A charging socket on a prosthetic leg has to be kept shut against rain and sweat, by a cover that can't get lost and that cold fingers can open. Taking the socket's mouth as zero, its bore is 5.7 mm wide and 9 mm deep, with a 2 mm centre pin that ends 2 mm down. The socket's 10 mm flange stands in a round well 13 mm across. A 2.6 mm hole through the surrounding plastic panel, 12.5 mm to one side, is free for a tether; the panel's inner face there is 2 mm below zero, and its outer face lies about 1 mm above. The panel slopes: its outer face is nearly 3 mm above zero at the well's lower edge, level with zero at the upper edge, and about 2 mm below zero 12.5 mm up from the socket's centre. The cover is opened every two or three days, between -10 and 40 °C. The order is 1,500 a year.

Stopper, strap and anchor can be one piece if the material stretches, so I mould the cap in silicone, which stays soft at -10 °C.

The stopper reaches 4.5 mm into the bore. Its bead is 6.3 mm across in the 5.7 mm bore, so it is squeezed 0.3 mm all round, and this both grips and seals. A pocket a little over 3 mm wide clears the centre pin. Above it, a 12.2 mm disc rests on the socket's flange and fills the well with 0.4 mm to spare.

A tab 7 mm wide reaches 12.5 mm up from the centre, past the well's edge, where the panel slopes away, so a fingertip gets under it. The middle of its slot lies at x = 4.5, so that the lower end stops 3.5 mm from the centre, inside the disc. With the middle at x = 2.75, that end would run 7 mm down from the centre, 0.9 mm past the disc, and press about 0.5 mm into the well's wall. The strap is 3.6 mm wide and 1 mm thick, thin enough to fold aside. It ends in a stud with a 2.4 mm shank, whose 3.4 mm barb is pushed through the panel's hole and catches behind it.

CAD program (build123d, mm):

```python
"""Socket cap. z points out of the panel, and the socket's mouth lies at z = 2. The tab points up, along x, and its tip stands over 2 off the panel; a bead grips in the socket, and the strap's stud snaps into the panel."""

from build123d import *

SOCKET_WELL = 13
SOCKET_TAB, TETHER, TETHER_STUD = (7, 12.5), (12.5, 3.6, 3.9, 1), (2.4, 3.4)  # tab: width, reach; strap: length, width, underside, thickness; shank, barb


def turned(*profile):
    """The solid of a profile of (radius, z) about Z."""
    with BuildPart() as part:
        with BuildSketch(Plane.XZ):
            Polygon(*profile, align=None)
        revolve(axis=Axis.Z)
    return part.part


r, (tab, reach), (length, strap, under, t), (shank, barb) = SOCKET_WELL / 2 - 0.4, SOCKET_TAB, TETHER, TETHER_STUD
with BuildPart() as part:
    add(turned((0, 2), (1.6, 2), (1.7, -2.5), (2.6, -2.5), (3.15, -1.3), (3.15, -0.5), (2.9, 0), (2.95, 2), (r - 0.1, 2), (r, under), (r, under + t), (0, under + t)))
    with BuildSketch(Plane.XY.offset(under + t)):
        SlotCenterPoint((reach / 2 - tab / 4, 0), (reach - tab / 2, 0), tab)  # its lower end stays inside the disc
    extrude(amount=-2.4)
    with BuildSketch(Plane.XY.offset(under)):
        SlotCenterPoint((0, length / 2), (0, length), strap)
    extrude(amount=t)
    with Locations((0, length, 0)):
        add(turned((0, -2), (shank / 2 - 0.4, -2), (barb / 2, -0.5), (barb / 2, -0.1), (shank / 2, -0.1), (shank / 2 + 0.1, under), (0, under)))

result = part.part
```
